A battery core of about 2 kg must not rattle in its tube when the bicycle hits potholes at 10 g. One cushion goes at each end, between the core and a flat plate, in a gap of 4.4 mm that varies with the lengths of the stacked parts. The tube's bore has a 44.5 mm radius, with its crown sunk about 1 mm. Three screw ports, 5.2 mm wide, reach in to 38.4 mm from the axis at 0 and ±144° from the top; wires pass at ±36, ±72, ±108 and 180°, outside 39 mm. The core should be pressed near its rim, where it is stiff. The end caps' screws have to hold the push, so keep it near 200 N. It may get to 60 °C inside. 60,000 a year.

At 10 g the core pulls with 2 x 10 x 9.8 = 196 N, so a push of about 200 N keeps it seated without loading the caps' screws more than needed.

I take a firm silicone foam 6 mm thick, die-cut. In the 4.4 mm gap it is squeezed by 1.6 mm, or 27%, which leaves it travel both ways as the stack's length varies. The grade is one that pushes with about 0.08 MPa at that squeeze.

EVA foam costs less and can push as hard, but only while it is new. Kept squeezed at 60 °C, EVA takes a lasting set of about half the squeeze; some 0.8 mm is then left, the push sinks to roughly half of the 200 N wanted, and the core may come to rattle. Silicone foam sets by only some 5% of the squeeze at that heat, or 0.08 mm, so the push stays near 200 N.

A full disc would give more than twice the force wanted. A 62 mm hole leaves a ring of about 2,700 mm², which gives some 215 N and puts it on the core's rim. The outside stays 0.3 mm off the tube's bore. Notches 6.3 mm wide pass the screw ports, and seven more, 7.4 mm wide, let the wires through without pinching them.

CAD program (FreeCAD, mm):

```python
"""Pad."""

from math import cos, radians, sin
import FreeCAD as App
import Part
from FreeCAD import Vector

SHELL_R = 46
CROWN_DROP, CROWN_AT, CREASE_AT = 1, 35, 39
PORT_R, PORT_D, PORT_AT = 41, 5.2, (0, 144, -144)  # screw ports
SHELL_WALL = 1.5
SLEEVE_T = 0.15
CORE_PLAY = 0.3  # between the sleeved holders and the shell's bore and ports
CORE_R = SHELL_R - SHELL_WALL - CORE_PLAY - SLEEVE_T
LINK_T = 0.3
TAB_W = 6
TAB_R = 39.1
LANE_R = TAB_R - LINK_T
WIRE_AT = (36, 72, 108, 180, -36, -72, -108)
PAD_T = 6  # firm silicone foam, 0.08 MPa when squeezed by 1.6; EVA would set at 60 °C
PAD_BORE = 62


def polar(r, angle):
    return Vector(r * sin(radians(angle)), r * cos(radians(angle)), 0)


def radial(d, height):
    """Round-ended slot that runs outward from a circle."""
    left, right = Vector(-d / 2, PORT_R, 0), Vector(d / 2, PORT_R, 0)
    out = Vector(0, 8, 0)
    wire = Part.Wire([
        Part.Arc(left, Vector(0, PORT_R - d / 2, 0), right).toShape(),
        Part.LineSegment(right, right + out).toShape(),
        Part.Arc(right + out, Vector(0, PORT_R + 8 + d / 2, 0), left + out).toShape(),
        Part.LineSegment(left + out, left).toShape(),
    ])
    return Part.Face(wire).extrude(Vector(0, 0, height))


def spoke(width, start, height, end=SHELL_R + 1.5):
    """Square-ended strip that runs outward, with its inner corners rounded."""
    strip = Part.makeBox(width, end - start, height, Vector(-width / 2, start, 0))
    corners = [
        e for e in strip.Edges
        if e.BoundBox.ZLength > height / 2 and e.BoundBox.YMax < start + 0.1
    ]
    return strip.makeFillet(0.6, corners)


def outline(r):
    """The pack's section: a circle with a sunk crown between two creases."""
    crown = r * (1 - CROWN_DROP / SHELL_R)
    creases = polar(r, CREASE_AT), polar(r, -CREASE_AT)
    ends = polar(crown, -CROWN_AT), polar(crown, CROWN_AT)
    return Part.Face(Part.Wire([
        Part.Arc(creases[0], Vector(0, -r, 0), creases[1]).toShape(),
        Part.LineSegment(creases[1], ends[0]).toShape(),
        Part.Arc(ends[0], Vector(0, crown, 0), ends[1]).toShape(),
        Part.LineSegment(ends[1], creases[0]).toShape(),
    ]))


r = CORE_R + SLEEVE_T
thick = PAD_T
bore = PAD_BORE

sheet = outline(r).extrude(Vector(0, 0, thick))

port = radial(PORT_D + 2 * (CORE_PLAY + SLEEVE_T + 0.1), thick)
for angle in PORT_AT:
    sheet = sheet.cut(port.rotated(Vector(0, 0, 0), Vector(0, 0, 1), -angle))

lane = spoke(TAB_W + 1.4, LANE_R, thick)
for angle in WIRE_AT:
    sheet = sheet.cut(lane.rotated(Vector(0, 0, 0), Vector(0, 0, 1), -angle))

sheet = sheet.cut(Part.makeCylinder(bore / 2, thick))

result = sheet
Part.show(result)
```
